Sixty times a year we need the arm by which a plasma table's gantry tows its drag chain; measure x toward the machine's middle from the chain's centreline, y backward from the drive's axis, and z up from the chain bracket's top face. The arm hangs from the lower edge of a 6 mm upright plate at x = 23 to 29, z = 95, available from y = 46 to 150, though the drive needs everything forward of y = 80 at that plate kept open, and it holds from above the chain bracket (two M4 at x = ±12, y = 210, rear edge at y = 240), a plug block (two M4 at x = 5, y = −12 and 32) and an M5 earth screw at x = −33, y = −36. The chain's free run weighs up to 30 N, centred 790 mm behind its bracket, and a key must reach four screws above the arm at x = 7 and −25, y = 87 and 123.

Everything hung from the arm wants one level face, and the gantry offers one edge above it, so the arm is an L folded from 5 mm mild steel. The level plate runs from y = −48 to 240, with its underside on the bracket's top face. The upright wall is cut away except for a tab from y = 85 to 150, which butts against the gantry plate's edge for welding and leaves the drive its way past.

The free chain acts as a long lever. At the bracket's screw holes it bends the plate by 30 N × 820 mm = 24.6 N m, and 53 mm of remaining width at 5 mm thick gives about 111 MPa. That is under half the yield, and it is why the plate is not thinner.

Five millimetres also holds M4 and M5 threads, so no loose nuts are needed. Four 10 mm holes pass the key. The piece is laser cut, folded, drilled in a jig and coated with the gantry.

The model, in CadQuery:

```python
"""Y chain arm."""

import cadquery as cq

BOTH = (-1, 1)


def row(count, pitch, middle=0):
    return [middle + (k - (count - 1) / 2) * pitch for k in range(count)]


def grid(width, height):
    return [(i * width / 2, j * height / 2) for i in BOTH for j in BOTH]


LUG_T = 5
SIDE_TUBE_H = 76.2
SPACER_TUBE_H = 20
FRAME_TOP = 788
DECK_UNDER = FRAME_TOP + SIDE_TUBE_H
RACK_X = 900
RAIL_X = 964
BLOCK_HOLES = grid(32, 36)
BLOCK_Y = 105
MODULE = 1.5
TEETH = 20
PITCH_R = MODULE * TEETH / 2
RACK = 17
PINION_DROP = RACK - MODULE + PITCH_R
Y_PINION_Z = DECK_UNDER - SPACER_TUBE_H - PINION_DROP
GEAR_FACE = 26
TRUCK_HALF = 150
WEB_EDGE = [(42, -36), (46, -32), (46, -17)]  # lower edge of the plates that carry a drive
BLOCK_SCREWS = [(RAIL_X - RACK_X + x, s * BLOCK_Y + y) for s in BOTH for x, y in BLOCK_HOLES]
PLUG_BLOCK_HOLES = [(0, y) for y in row(2, 44)]
Y_CHAIN_H = 35
CHAIN_END_HOLES = row(2, 24)
CHAIN_SCREW = 30
Y_CHAIN_X, Y_CHAIN_Z, Y_CHAIN_FROM = -955, 684, 240
Y_TRAY_W = 84
Y_ARM_Z = Y_CHAIN_Z + Y_CHAIN_H / 2
GANTRY_BLOCK, GANTRY_BOND, Y_ARM_FRONT, Y_ARM_WALL = (5, 10), (-33, -36), -48, (85, TRUCK_HALF)
Y_ARM_HOLES = [
    (4, [(x, Y_CHAIN_FROM - CHAIN_SCREW) for x in CHAIN_END_HOLES]
     + [(GANTRY_BLOCK[0], GANTRY_BLOCK[1] + y) for _, y in PLUG_BLOCK_HOLES]),
    (5, [GANTRY_BOND]),
    # through the 10 mm holes a key reaches the four screws of the rail's guide block, above the arm
    (10, [(-RACK_X - x - Y_CHAIN_X, y) for x, y in BLOCK_SCREWS if y > 0]),
]

wall, top = -RACK_X - GEAR_FACE - Y_CHAIN_X, Y_PINION_Z + WEB_EDGE[-1][1] - Y_ARM_Z
bend = 2 * LUG_T

arm = (
    cq.Workplane("XZ", origin=(0, Y_CHAIN_FROM, 0))
    .moveTo(-Y_TRAY_W / 2, 0)
    .lineTo(wall - bend, 0)
    .tangentArcPoint((wall, bend), relative=False)
    .lineTo(wall, top)
    .lineTo(wall - LUG_T, top)
    .lineTo(wall - LUG_T, bend)
    .tangentArcPoint((wall - bend, LUG_T), relative=False)
    .lineTo(-Y_TRAY_W / 2, LUG_T)
    .close()
    .extrude(Y_CHAIN_FROM - Y_ARM_FRONT)
)

# the drive passes in front of the wall
for y0, y1 in ((Y_ARM_FRONT, Y_ARM_WALL[0]), (Y_ARM_WALL[1], Y_CHAIN_FROM)):
    arm = arm.cut(
        cq.Workplane("XY", origin=(wall - bend, y0, 0)).box(bend, y1 - y0, top, centered=False)
    )

for d, places in Y_ARM_HOLES:
    arm = arm.cut(cq.Workplane("XY").pushPoints(places).circle(d / 2).extrude(LUG_T))

result = arm
```
